Design the fixed housing of an optical encoder that rides on a motor shaft's tail. Everything is counted rearwards from the face where its spring is attached.

- Spring: two M2.5 screws from the front, 22 mm above and below the axis.
- Bearings: two of 12 × 21 × 5 mm with 2 mm between them, from 1 to 13 mm. A wave washer spreads their outer rings with 20 N.
- Hub: 14.5 mm across behind the bearings, widening to 24 mm at 14.9 mm.
- Glass disc: 48 mm across, front face at 16.7 mm, track at 20 mm radius.
- At 45° on the track, up and to the right seen from the front: a lamp in a 4.7 mm can with a 5.4 mm rim, its rim's front face at 5.8 mm, and an 8 mm lens with its flat face at 13 mm.
- Circuit board: front face at 20.4 mm, three M2.5 screws evenly on a 59 mm circle, one straight above the axis, earthed through this part.

The chamber is 70 mm across and may reach 110 °C. Yearly need: 12,000.

Bearings, lamp, lens and board must keep their places to each other, so one casting holds them all. A380 also conducts the board's earth to the spring and stands 110 °C.

It is a cup, 56 mm across, round a central boss. The boss is bored to 21.025 mm in one cut, so both bearings share an axis; the gap is for the adhesive that bonds their outer rings. A lip with an 18.5 mm opening stops the rear bearing and clears the hub by 2 mm.

Lamp and lens sit in a second boss, in stepped bores on one line. The steps set the lens's distance from the lamp without adjustment.

Three posts carry the board. The cup's rim stops 0.3 mm short of it, so the board rests on the posts alone and still covers the cup over the disc.

The model, in build123d:

```python
"""Encoder body.

z = 0 lies 152.3 mm in front of the face where the spring is attached; +z points to the front, +y up.
"""

import functools
import math
from build123d import *

STOCK = 0.5  # on faces that are machined
DRAFT = 1.2  # degrees, outside
CORE_DRAFT = 2  # degrees, inside
TAP_DRILL = {2.5: 2.05, 3: 2.5, 4: 3.3, 8: 6.8, 10: 8.5, 12: 10.2}
PITCH = {2.5: 0.45, 3: 0.5, 4: 0.7, 8: 1.25, 10: 1.5, 12: 1.75}
CORE_PIN = 5
HUB_BEARING = (12, 21, 5, 14.9)
SPRING_Z = -152
SPRING_T = 0.3
SPRING_FIX = 44
BODY_FRONT = SPRING_Z - SPRING_T
BODY_D, BODY_WALL, BODY_FACE = 56, 2.5, BODY_FRONT - 4
HUB_BEARING_Z = BODY_FRONT - 1
HUB_GAP = 2
HUB_SHOULDER_Z = HUB_BEARING_Z - 2 * HUB_BEARING[2] - HUB_GAP
BODY_BOSS_Z, BODY_LIP_D = HUB_SHOULDER_Z - 1.2, 18.5
BOND_GAP = 0.025  # the outer rings are bonded in while the wave washer spreads them
POST_PCD, POST_D = 59, 6
DISC_T = 1
DISC_Z = -169
TRACK_R, TRACK_ANGLE = 20, 45
LENS_D = 8
LENS_T = 3
LENS_FOCUS = 6
BEAM_D = 7.2
LENS_Z = DISC_Z + 0.7 + LENS_T
CAN_D = 4.7
CAN_H = 2.7
CAN_RIM_D = 5.4
CAN_RIM_T = 0.3
CHIP_H = 1.2
LAMP_Z, LAMP_HOLE, LAMP_SINK, LENS_SEAT = LENS_Z + LENS_FOCUS + CHIP_H, CAN_D + 0.1, CAN_RIM_D + 0.1, LENS_D + 0.1
SENSOR_H = 1.6
MASK_T = 0.6
READING_GAP = 0.5
BOARD_Z = DISC_Z - DISC_T - READING_GAP - MASK_T - SENSOR_H
BODY_RIM_Z = BOARD_Z + 0.3  # the board is the lid of the disc's cup
UP = (Align.CENTER, Align.CENTER, Align.MIN)
DOWN = (Align.CENTER, Align.CENTER, Align.MAX)


def polar(radius, angle):
    return radius * math.cos(math.radians(angle)), radius * math.sin(math.radians(angle))


def circle_of(pcd, count, first):
    return [polar(pcd / 2, first + k * 360 / count) for k in range(count)]


def lean(depth, angle=CORE_DRAFT):
    return abs(depth) * math.tan(math.radians(angle))


def outline(points, plane=Plane.XY):
    """A closed outline through (x, y) or (x, y, corner radius)."""
    with BuildSketch(plane) as shape:
        Polygon(*[p[:2] for p in points], align=None)
        for x, y, radius in (p for p in points if len(p) == 3):
            fillet(shape.vertices().sort_by_distance((x, y, 0))[0], radius)
    return shape.sketch


def section(points):
    """Half a section, (radius, z), to revolve about the axis."""
    return outline(points, Plane.XZ)


def level(z):
    return Plane.XY.offset(z)


def drilled(size, thread):
    """Depth of the tap drill's full diameter."""
    return thread + 3 * PITCH[size]


def blind_hole(d, depth, size=None, thread=0):
    """Section of a drilled hole that runs down from z = 0, with its point and its thread."""
    tip = [(d / 2, -depth), (0, -depth - lean(d / 2, 20))]
    return section([(0, 0), *([(size / 2, 0), (size / 2, -thread), (d / 2, -thread)] if size else [(d / 2, 0)]), *tip])


@functools.cache
def bore_of(d, depth, size=None, thread=0):
    with BuildPart() as hole:
        revolve(blind_hole(d, depth, size, thread), Axis.Z)
    return hole.part


def tapped(size, thread):
    return bore_of(TAP_DRILL[size], drilled(size, thread), size, thread)


def cored(depth, d=CORE_PIN):
    """A blind hole that a pin of the die leaves, down from z = 0."""
    with BuildPart() as hole:
        revolve(section([(0, 0), (0, -depth), (d / 2 - lean(depth, 3), -depth, 0.8), (d / 2, 0)]), Axis.Z)
    return hole.part


FLIP = Rot(0, 180, 0)
SPRING_PADS = circle_of(SPRING_FIX, 2, 90)
POSTS = circle_of(POST_PCD, 3, 90)
LAMP_AT = polar(TRACK_R, TRACK_ANGLE)
THREAD = {"retainer": 9, "cover": 8, "spring foot": 4.5, "earth": 6.5, "power": 7, "signal": 5, "spring pad": 5, "post": 5.5, "hub": 7, "forcing": 5}  # depths
BODY_R = (HUB_BEARING[1] + BOND_GAP) / 2
BODY_BORE = [(BODY_R + 0.3, HUB_BEARING_Z), (BODY_R, HUB_BEARING_Z - 0.3), (BODY_R, HUB_SHOULDER_Z), (BODY_LIP_D / 2, HUB_SHOULDER_Z), (BODY_LIP_D / 2, BODY_BOSS_Z)]


@functools.cache
def body_casting():
    """The encoder's body as it leaves the die: a cup with a bearing boss, a boss for lamp and lens, and three posts for the board."""
    face, floor, r, hub = BODY_FACE, BODY_FACE - BODY_WALL, BODY_D / 2, BODY_R + BODY_WALL
    rim = r - lean(BODY_RIM_Z - face, DRAFT)
    with BuildPart() as body:
        revolve(section([(0, HUB_SHOULDER_Z + STOCK), (0, BODY_BOSS_Z), (hub, BODY_BOSS_Z), (hub + lean(floor - BODY_BOSS_Z, 3), floor, 1), (r - BODY_WALL - 0.4, floor, 1), (rim - 2, BODY_RIM_Z), (rim, BODY_RIM_Z),
                         (r, face), (hub + 0.2, face, 0.8), (hub, HUB_BEARING_Z), (BODY_R - 0.3, HUB_BEARING_Z), (BODY_R - 0.8, HUB_SHOULDER_Z + STOCK)]), Axis.Z)
        with Locations(*[(x, y, face) for x, y in POSTS]):
            Cone(POST_D / 2, POST_D / 2 + lean(BOARD_Z - face, 1.5), face - BOARD_Z + STOCK, align=DOWN)
        with Locations((*LAMP_AT, floor)):
            Cone(7.2, 7.6, floor - BODY_BOSS_Z, align=DOWN)
        with Locations(Pos(*LAMP_AT, BODY_BOSS_Z) * FLIP):
            add(cored(LAMP_Z - CAN_H - BODY_BOSS_Z - 0.3, BEAM_D - 0.4), mode=Mode.SUBTRACT)
        with Locations((*LAMP_AT, face)):
            add(cored(face - LAMP_Z + 1, LAMP_HOLE - 0.4), mode=Mode.SUBTRACT)
        with Locations(*[(x, y, floor) for x, y in SPRING_PADS]):
            Cone(3.6, 3.8, 1.5, align=DOWN)
        with Locations(*[(x, y, face) for x, y in SPRING_PADS]):
            Cone(3.6, 3.3, BODY_FRONT - face, align=UP)
    return body.part


with BuildPart() as body:
    add(body_casting())
    revolve(section([(0, HUB_BEARING_Z), (0, BODY_BOSS_Z), *BODY_BORE[::-1]]), Axis.Z, mode=Mode.SUBTRACT)
    split(bisect_by=level(BOARD_Z), keep=Keep.TOP)
    with Locations(*[(x, y, BODY_FRONT) for x, y in SPRING_PADS]):
        add(tapped(2.5, THREAD["spring pad"]), mode=Mode.SUBTRACT)
    with Locations(*[Pos(x, y, BOARD_Z) * FLIP for x, y in POSTS]):
        add(tapped(2.5, THREAD["post"]), mode=Mode.SUBTRACT)
    with Locations((*LAMP_AT, BODY_FACE)):
        CounterBoreHole(LAMP_HOLE / 2, LAMP_SINK / 2, BODY_FACE - LAMP_Z + CAN_RIM_T)
    with Locations(Pos(*LAMP_AT, BODY_BOSS_Z) * FLIP):
        CounterBoreHole(BEAM_D / 2, LENS_SEAT / 2, LENS_Z - BODY_BOSS_Z, LAMP_Z - CAN_H - BODY_BOSS_Z)

result = body.part
```
